- Job: the fixed ring of a robot joint's main bearing. Heights are from its lower face.
- Thirty-eight rollers, 8 mm in diameter and 7.8 long, lie alternately crossed at 45 degrees on a 111 mm circle, centred at 8.4 mm. The inner ring is 110 mm outside; the rollers go in through a hole in it, which a plug then shuts.
- The tilting moment of 580 Nm puts up to 1,560 N on one roller.
- Below lies a steel flange. From 116 mm diameter inward a 1.5 mm radius thins it to a diaphragm, which inside 113 mm is 0.3 mm thick and flexes. An O-ring 118 x 1.5 seals this face.
- A cover's rim, 141.95 mm in bore, reaches over the lowest 3.4 mm and centres the ring. Above it the host uses a 142 h7 pilot.
- Twelve M5 bolts pass through on 132 mm. Four M4 screws come from below on the same circle, 15 degrees from a bolt, and end here.
- A seal 110 x 122 x 6 closes the top. A turning part, 115 mm across, begins at 25.9 mm.
- 3,000 a year, greased.

Rolling contact at 1,560 N calls for hardened bearing steel, so the ring is 100Cr6: forged, turned and drilled, then its raceway is hardened and ground.

The raceway is a square V that takes rollers of either tilt. A relief 1.2 mm wide at its bottom gives the grinding wheel somewhere to run out. The 112 mm bore clears the inner ring by 1 mm all round.

At 141.98 mm the outside lies within h7 and is 0.03 mm tight in the cover. The 5.5 mm bolt holes leave about 1.9 mm of steel to the raceway's relief and 2.2 mm to the outside. The four M4 threads are blind, 8 mm deep.

A 1.8 mm chamfer opens the lower bore to 115.6 mm. Its edge rests where the flange's radius still leaves about 1 mm of steel, and so stays off the thin diaphragm. The O-ring's groove lies between that chamfer and the bolts. At 23 mm high the ring holds the seal in a 122 mm seat and stays 2.9 mm below the turning part.

The model, in build123d:

```python
"""Outer ring. Its lower face, from which the brief measures heights, lies at z = 15.6."""

from math import radians, sqrt, tan
from build123d import *

COVER_Z = 7  # outer face of the large cover
FLANGE_Z = COVER_Z + 5  # flexspline flange
RING_Z = FLANGE_Z + 3.6  # outer ring
RING_TOP = RING_Z + 23
RING_D = 142
RING_FIT_D = RING_D - 0.02
EDGE, LEAD, ROOT = 0.3, 0.5, -0.5  # broken edge, lead-in chamfer, radius at a shoulder
CLEAR = {3: 3.4, 4: 4.5, 5: 5.5}
PITCH = {3: 0.5, 4: 0.7, 5: 0.8}
MOUTH = 0.2  # chamfer at the mouths of holes
OUTER_CIRCLE = 132
OUTER_BOLTS, OUTER_SCREWS = (OUTER_CIRCLE, 12, 0), (OUTER_CIRCLE, 4, 45)
THREAD_DEPTH = 8
RUN_OUT = 3  # pitches drilled beyond each thread
ROLLER_CIRCLE = 111
ROLLER_D = 8
RACE_Z = 24
RACE_DIAGONAL = (ROLLER_D + 0.01) * sqrt(2)  # graded rollers take up this play and give a light preload
RACE_RELIEF_W, RACE_RELIEF = 1.2, 0.2  # wheel run-out at the bottom of each V
INNER_D = 110
OUTER_BORE = 112
MAIN_SEAL = (INNER_D, 122, 6)
SEAL_SUNK = 0.2
FLANGE_O_RING = (118, 1.5)
GROOVE_W, GROOVE_DEPTH, STRETCH = 2.1, 1.15, 1  # stretched onto their grooves' inner walls, they stay in when these face down


def raceway(land_d):
    """A square V groove with its relief, upward along the land of that diameter."""
    way = 1 if land_d > ROLLER_CIRCLE else -1
    apex = ROLLER_CIRCLE + way * RACE_DIAGONAL
    mouth, half = abs(apex - land_d) / 2, RACE_RELIEF_W / 2
    lower = [(land_d, mouth), (apex - way * RACE_RELIEF_W, half), (apex + 2 * way * RACE_RELIEF, half)]
    return [(d, RACE_Z - h, 0) for d, h in lower] + [(d, RACE_Z + h, 0) for d, h in reversed(lower)]


MAIN_SEAL_Z = RING_TOP - SEAL_SUNK - MAIN_SEAL[2]
OUTER_RING = [
    (MAIN_SEAL[1], RING_TOP, EDGE), (RING_FIT_D, RING_TOP, LEAD), (RING_FIT_D, RING_Z, LEAD),
    (OUTER_BORE, RING_Z, 1.8), *raceway(OUTER_BORE), (OUTER_BORE, MAIN_SEAL_Z, EDGE), (MAIN_SEAL[1], MAIN_SEAL_Z, ROOT)]


def half_section(corners):
    """The sketch of a turned piece, with its chamfers and radii."""
    with BuildSketch() as sketch:
        Polygon(*[(d / 2, z) for d, z, _ in corners], align=None)
        for d, z, edge in corners:
            corner = sketch.vertices().sort_by_distance((d / 2, z, 0))[0]
            if edge > 0:
                chamfer(corner, edge)
            elif edge < 0:
                fillet(corner, -edge)
    return Plane.XZ * sketch.sketch.face()


def on_circle(pattern):
    circle, count, first = pattern
    return PolarLocations(circle / 2, count, first)


def from_above(z):
    return Locations((0, 0, z))


def from_below(z):
    return Locations(Plane((0, 0, z), x_dir=(1, 0, 0), z_dir=(0, 0, -1)))


def groove(o_ring, z):
    """The plan of an O-ring's face groove."""
    with BuildSketch(Plane.XY.offset(z)) as sketch:
        Circle((o_ring[0] + STRETCH) / 2 + GROOVE_W)
        Circle((o_ring[0] + STRETCH) / 2, mode=Mode.SUBTRACT)
    return sketch.sketch


def tapped(size, depth):
    """A blind tapped hole that goes down from z = 0."""
    core, drilled = size - PITCH[size], depth + RUN_OUT * PITCH[size]
    corners = [(0, 0), (size + 2 * MOUTH, 0), (size, -MOUTH), (size, -depth), (core, -depth), (core, -drilled), (0, -drilled - core / 2 * tan(radians(20)))]
    with BuildPart(mode=Mode.PRIVATE) as hole:
        revolve(half_section([(d, z, 0) for d, z in corners]), Axis.Z)
    return hole.part


screw_hole = tapped(4, THREAD_DEPTH)
with BuildPart() as ring:
    revolve(half_section(OUTER_RING), Axis.Z)
    with from_above(RING_TOP), on_circle(OUTER_BOLTS):
        CounterSinkHole(CLEAR[5] / 2, CLEAR[5] / 2 + MOUTH, counter_sink_angle=90)
    with from_below(RING_Z), on_circle(OUTER_SCREWS):
        add(screw_hole, mode=Mode.SUBTRACT)
    extrude(groove(FLANGE_O_RING, RING_Z), GROOVE_DEPTH, mode=Mode.SUBTRACT)

result = ring.part
```
